Ten rotors a year for a 2 mm ultrasonic motor. Datum: the middle of the stator, forward positive, in mm.

The stator has a 1.4 bore from −1 to 1, with a 45 degree chamfer of 0.05 at each mouth. A wave round the bore drives whatever presses on the mouths, and the stator is the rotor's only bearing. Your part takes the front mouth.

At the rear mouth a loose contact piece, bore 0.65, lies between −1.25 and −0.65. A spring of 0.7 inside diameter pushes it forward with 0.16 N. The spring bears on a ring, bore 0.5, from −2.20 to −2.55, which the rotor carries.

In front, the reducer's input gear has a socket from 1.65 to 2.25: 0.40 round, with a flat 0.08 from the axis. The way there is 1.85 wide up to 1.45, then 1.6. Torque is 60 µNm, speed up to 4,500 rpm, and the faces run dry.

Since the stator alone guides the rotor, the driven face must also centre it. I use a 90 degree cone, from 1.3 to 1.7 mm, which matches the chamfer of the mouth. With 0.16 N and a friction of 0.3 it gives 0.3 × 0.16 × 0.7 / sin 45° ≈ 48 µNm. That alone is 12 µNm short of the 60. The rest comes from the contact piece, which the wave drives too: the spring passes its torque on to the ring, and so to the rotor, by friction at its ends. At their mean radius of 0.4 mm this takes a friction of 0.012 / (0.16 × 0.4) ≈ 0.19, which dry steel on steel has, so the spring's ends must stay dry as well.

The piece is turned from stainless 303, tail out in one holding, so that cone, stem and shaft run true. Behind the cone a 1.3 mm barrel clears the bore by 0.05 and ends at −0.45, 0.2 mm short of the contact piece. The stem is 0.60 mm, so the contact piece slides freely. It steps down to 0.47 at −2.20, and that shoulder fixes the ring's place and so the spring's length.

The front shaft is 0.35 mm and enters the socket by 0.5. Its ground flat, 0.12 deep, drives the gear with 0.05 mm of play, so a small offset doesn't load the cone.

The model, in build123d:

```python
"""Rotor."""

from build123d import *

GLUE_PLAY = 0.03  # on the diameter
LEAD_IN = 0.05
CUBE = 2.0
STATOR_BORE, MOUTH = 1.4, 0.05
CONE_D, CONE_TIP_D, CONE_LAND = 1.7, 1.3, 0.15  # the 90 degree cones of rotor and contact piece
BARREL_LENGTH = 1.35
SHAFT_D, SHAFT_LENGTH, SHAFT_FLAT_DEPTH, SHAFT_FLAT_LENGTH = 0.35, 0.9, 0.12, 0.65
CONTACT_BORE, CONTACT_PLAY, END_RING_BORE = 0.65, 0.05, 0.5
STEM_D, TAIL_D = CONTACT_BORE - CONTACT_PLAY, END_RING_BORE - GLUE_PLAY
SPRING_FITTED = 0.95
END_RING_T = 0.35
CONE_SEAT = CUBE / 2 + (CONE_D - STATOR_BORE) / 2 - MOUTH  # from the stator's middle to the rim of a seated cone
CONE_HEIGHT = (CONE_D - CONE_TIP_D) / 2
SPRING_SEAT = CONE_SEAT + CONE_LAND
END_RING_SEAT = SPRING_SEAT + SPRING_FITTED


def half_section(points):
    """Half the section of a round piece, from (r, z) points."""
    with BuildSketch(Plane.XZ, mode=Mode.PRIVATE) as section:
        with BuildLine():
            Polyline(*points, close=True)
        make_face()
    return section.sketch


def cut_flat(shaft_d, depth, start, end):
    """A flat toward +x on the shaft that is being built."""
    with Locations((shaft_d / 2 - depth, 0, (start + end) / 2)):
        Box(shaft_d, shaft_d, abs(end - start), align=(Align.MIN, Align.CENTER, Align.CENTER), mode=Mode.SUBTRACT)


def rotor_outline():
    """(r, z) from the tail to the output shaft, about the middle of the stator."""
    tail, cone_tip, collar = -END_RING_SEAT - END_RING_T, CONE_SEAT - CONE_HEIGHT, CONE_SEAT + CONE_LAND
    return [
        (TAIL_D / 2 - LEAD_IN, tail), (TAIL_D / 2, tail + LEAD_IN), (TAIL_D / 2, -END_RING_SEAT),
        (STEM_D / 2, -END_RING_SEAT), (STEM_D / 2, cone_tip - BARREL_LENGTH),
        (CONE_TIP_D / 2 - LEAD_IN, cone_tip - BARREL_LENGTH), (CONE_TIP_D / 2, cone_tip - BARREL_LENGTH + LEAD_IN), (CONE_TIP_D / 2, cone_tip),
        (CONE_D / 2, CONE_SEAT), (CONE_D / 2, collar), (SHAFT_D / 2, collar),
        (SHAFT_D / 2, collar + SHAFT_LENGTH - LEAD_IN), (SHAFT_D / 2 - LEAD_IN, collar + SHAFT_LENGTH),
    ]


outline = rotor_outline()
with BuildPart() as rotor:
    revolve(half_section([(0, outline[0][1]), *outline, (0, outline[-1][1])]), Axis.Z)
    cut_flat(SHAFT_D, SHAFT_FLAT_DEPTH, outline[-1][1] - SHAFT_FLAT_LENGTH, outline[-1][1])

result = rotor.part
```
